This cover closes the electrical bay at the back of a CO2 incubator, 1,500 a year. Coordinates: x from the centre line, positive to the left as seen from behind; z up from the bench.

- Cabinet: x ±340, top at z 870. Side panels give flanges from x ±306 outward, with 4.2 mm screws at x ±323, z 125, 490 and 830; the lid has one at x 0, z 858.
- Below, a connection strip ends at z 110. Its sockets reach z 87.
- A fan of 56 mm bore at z 68 draws room air out of the bay. The electronics need air too.
- The CO2 sensor's body, 44 x 36 mm at (30, 740), stands 9.5 mm out past the flanges. A separate hood, 170 x 140 mm, goes over it.
- A filter with a 12 mm neck is pushed in from outside at (-90, 740).
- M4 earth stud at (-50, 128).

Protection is IP20.

All the landings lie in one plane, so a flat sheet does: 1 mm steel, punched on a turret and powder-coated. Turret punching suits the 90 equal slots.

The slots are 30 x 4 mm, in two fields of 45 at z 160 and z 835. Cool air enters below and warm air leaves above. Each field opens 45 x 117 mm² = 53 cm², twice the fan's 25 cm² bore. A 4 mm slot keeps fingers out. Webs of 5 and 10 mm keep the sheet firm between hits, and the fields end 11 mm short of the side flanges, which would block them.

The sheet starts at z 106, so it overlaps the connection strip by 4 mm and clears the sockets.

A 100 mm square window lets the sensor through with 28 mm to spare at each side, and the hood covers it with at least 20 mm of overlap. The filter's neck gets a 14 mm hole, so the cover needn't line up exactly with its tube.

The model, in FreeCAD:

```python
"""Rear cover."""

import FreeCAD as App
import Part
from FreeCAD import Vector

WIDTH, FLOOR, TOP, BACK = 680, 20, 870, 646
SHEET = 1
STRIP_H = 90
VENT, VENT_PITCH, VENTS, VENT_Z = (30, 4), (40, 9), (15, 3), (160, 835)
HOOD_WINDOW = 100
VENT_HOLE = 14
SENSOR_AT = (30, 740)
BREATHER_AT = (-90, 740)
COVER_EARTH = (-50, 128)


def slot(length, width, depth):
    """A slot along x, centred on the origin, cut along y."""
    r = width / 2
    x = length / 2 - r
    wire = Part.Wire([
        Part.makeLine(Vector(-x, 0, -r), Vector(x, 0, -r)),
        Part.Arc(Vector(x, 0, -r), Vector(x + r, 0, 0), Vector(x, 0, r)).toShape(),
        Part.makeLine(Vector(x, 0, r), Vector(-x, 0, r)),
        Part.Arc(Vector(-x, 0, r), Vector(-x - r, 0, 0), Vector(-x, 0, -r)).toShape(),
    ])
    return Part.Face(wire).extrude(Vector(0, depth, 0)).translated(Vector(0, -depth / 2, 0))


def drill(places, d, depth=10):
    return [Part.makeCylinder(d / 2, depth, Vector(x, BACK - depth / 2, z), Vector(0, 1, 0)) for x, z in places]


COVER_SCREWS = [(x, z) for x in (-323, 323) for z in (125, 490, 830)] + [(0, TOP - 12)]

bottom = FLOOR + STRIP_H - 4
plate = Part.makeBox(WIDTH, SHEET, TOP - bottom, Vector(-WIDTH / 2, BACK, bottom))

vent = slot(*VENT, 10)
cuts = [
    vent.translated(Vector((i - (VENTS[0] - 1) / 2) * VENT_PITCH[0], BACK, z + (j - (VENTS[1] - 1) / 2) * VENT_PITCH[1]))
    for z in VENT_Z
    for i in range(VENTS[0])
    for j in range(VENTS[1])
]
cuts.append(Part.makeBox(
    HOOD_WINDOW, 10, HOOD_WINDOW,
    Vector(SENSOR_AT[0] - HOOD_WINDOW / 2, BACK - 5, SENSOR_AT[1] - HOOD_WINDOW / 2),
))
cuts += drill(COVER_SCREWS, 4.5)
cuts += drill([COVER_EARTH], 4)
cuts += drill([BREATHER_AT], VENT_HOLE)

result = plate.cut(cuts)
Part.show(result)
```
